Two sealed batteries ride in a cart that is wheeled over door sills. This part keeps them in place. Origin: on the floor under them, midway between the two; x forward.

- Each battery: 65 (x) × 151 × 94 mm high, 2.3 kg. They stand against each other. Rubber buffers back the rear one.
- Threads for M6 screws in the floor at (0, ±92).
- Terminals, 4.8 × 8 mm, stand 6 mm above the batteries at (±10.5, 60.5) and (±54.5, 60.5). A wire links the inner pair, and all must stay free.
- Foam strips 3 mm thick prevent rattling; they work best squeezed by a third.
- A column begins at x 72.
- Jolts of 2 g: 90 N in any direction.
- The batteries are changed every few years, with two screws at most.
- 150 sets a year.

A strap over the joint between the batteries holds both at once, and needs only the two floor screws. It is laser-cut from 2 mm steel sheet, bent and zinc plated. At 150 a year that needs no tool of its own.

The strap is 44 mm wide, so it passes between the outer terminals. Inside, it leaves 2 mm above the batteries and at their sides, which squeezes the 3 mm foam by a third.

A strap alone would not stop the front battery sliding forward. The top therefore runs on as a tongue 60 mm wide and turns down 18 mm over that battery's front face. In 2 mm sheet this lip ends at x 69, 3 mm short of the column.

The inner terminals rise higher than the strap. A window of 30 × 15 mm lets them and their link through, with at least 2 mm round the metal.

The model, in CadQuery:

```python
"""Battery clamp."""

import cadquery as cq

CLEAR = {3: 3.4, 4: 4.5, 5: 5.5, 6: 6.6, 8: 9}
FRAME_HALF = 102
BATTERY = (65, 151, 94)
CLAMP_T, CLAMP_W, CLAMP_BOLT_Y, CLAMP_LIP, CLAMP_WINDOW = 2, 44, 92, (60, 18), (-15, 15, 53, 68)

CLAMP_SCREWS = [(0, side * CLAMP_BOLT_Y) for side in (-1, 1)]
BATTERY_PLAY = 2
CLAMP_SIDE, CLAMP_END, CLAMP_H = BATTERY[1] / 2 + BATTERY_PLAY, BATTERY[0] + BATTERY_PLAY, BATTERY[2] + BATTERY_PLAY

t, top = CLAMP_T, CLAMP_H
outside = [(FRAME_HALF, 0), (FRAME_HALF, t), (CLAMP_SIDE + t, t), (CLAMP_SIDE + t, top + t)]
inside = [(CLAMP_SIDE, top), (CLAMP_SIDE, 0)]


def flip(points):
    return [(-y, z) for y, z in points[::-1]]


def inner_bend(edge):
    at = edge.Center()
    return t / 2 < at.z < top + t / 2 and abs(at.y) < FRAME_HALF - t


strap = (
    cq.Workplane("YZ")
    .polyline([*outside, *flip(outside), *flip(inside), *inside])
    .close()
    .extrude(CLAMP_W / 2, both=True)
    .edges("|X")
    .filter(inner_bend)
    .fillet(t)
    .edges("|X and >Z")
    .fillet(2 * t)
    .edges("|X and <Z")
    .filter(lambda edge: abs(edge.Center().y) < CLAMP_SIDE + t)
    .fillet(2 * t)
)

hem = top + t - CLAMP_LIP[1]
lip = (
    cq.Workplane("XZ")
    .polyline([(0, top), (0, top + t), (CLAMP_END + t, top + t), (CLAMP_END + t, hem), (CLAMP_END, hem), (CLAMP_END, top)])
    .close()
    .extrude(CLAMP_LIP[0] / 2, both=True)
    .edges(cq.selectors.NearestToPointSelector((CLAMP_END, 0, top)))
    .fillet(t)
    .edges("|Y and >Z and >X")
    .fillet(2 * t)
)

# for the link between the batteries
x0, x1, y0, y1 = CLAMP_WINDOW
window = (
    cq.Workplane("XY", origin=((x0 + x1) / 2, (y0 + y1) / 2, top))
    .rect(x1 - x0, y1 - y0)
    .extrude(t)
    .edges("|Z")
    .fillet(3)
)

screw_holes = cq.Workplane("XY").pushPoints(CLAMP_SCREWS).circle(CLEAR[6] / 2).extrude(t)

result = strap.union(lip).cut(window).cut(screw_holes)
```
